The front of a robot's head carries two cameras: one looks out through the windscreen, the other reads the instrument panel.

Heights are from the head's tilt axis, widths from the middle.
- The head's floor and roof end flush at the front, with M3 threads at heights 94 and 171 mm, ±18 mm. Both are 76 mm wide, and the roof's top is at 174 mm.
- A plastic bracket below the floor takes tapping screws of 2.9 mm at height 82 mm, ±18 mm.
- Outside camera: behind the plate, axis at 135 mm, with a 30 mm nose that passes forward and M3 threads on a 34 mm square. With its lens it weighs 315 g.
- Panel camera: in front, centred at 47 mm, 50 mm high and 60 mm wide, 220 g, with M3 threads at ±16 mm.
- The cockpit moves and shakes.

Two a year will be built.

Everything here screws to one plane, so the part is a flat plate of 3 mm 6061-T6, laser-cut, tumbled and anodised. All its holes are round and cut in the same pass, which keeps both cameras true to each other.

The upper part is 76 mm wide, like the head's floor and roof, and ends 2 mm above the roof. Below the floor it narrows to 56 mm, behind the panel camera, and ends at 22 mm, level with that camera's lower edge.

The panel camera hangs well below the floor's screws at 94 mm and would make the plate nod when the cockpit shakes. The two screws into the bracket at 82 mm hold the plate on a second line and shorten the free length.

The lens hole is 31 mm, half a millimetre clear of the camera's nose all round. Every screw hole is 3.4 mm, which suits both the M3 and the tapping screws.

CAD program (CadQuery, mm):

```python
"""Face plate, drawn lying on its back: x is the height from the head's tilt axis, y the width from the middle, and z points forward."""

import cadquery as cq

M3_CLEAR = 3.4


def grid(xs, ys):
    return [(x, y) for x in xs for y in ys]


def both(v):
    return (-v, v)


SKIN_T = 3
FACE_BRACKET_SCREW = (18, 9)
HEAD_HALF = 38
HEAD_T = 6
HEAD_FLOOR = 91
HEAD_ROOF = 168
HEAD_EDGE_Y = both(18)
LENS_Z = 135
CAMERA_SCREWS = grid(both(17), both(17))
PANEL_CAMERA_Z = 47
PANEL_CAMERA_SCREWS = [(0, -16), (0, 16)]


def moved(spots, x, y):
    return [(x + u, y + v) for u, v in spots]


BRACKET_FACE_SCREWS = grid((HEAD_FLOOR - FACE_BRACKET_SCREW[1],), both(HEAD_EDGE_Y[1]))
FACE_SCREWS = grid((HEAD_FLOOR + HEAD_T / 2, HEAD_ROOF + HEAD_T / 2), HEAD_EDGE_Y)

half = [(HEAD_ROOF + HEAD_T + 2, HEAD_HALF), (HEAD_FLOOR - 2, HEAD_HALF), (74, 28), (22, 28)]
result = (
    cq.Workplane("XY")
    .polyline(half + [(x, -y) for x, y in half[::-1]])
    .close()
    .extrude(SKIN_T)
    .edges("|Z")
    .fillet(2)
    .faces(">Z")
    .workplane(origin=(0, 0, 0))
    .pushPoints([(LENS_Z, 0)])
    .hole(31)
    .pushPoints(FACE_SCREWS + BRACKET_FACE_SCREWS + moved(CAMERA_SCREWS, LENS_Z, 0) + moved(PANEL_CAMERA_SCREWS, PANEL_CAMERA_Z, 0))
    .hole(M3_CLEAR)
)
```
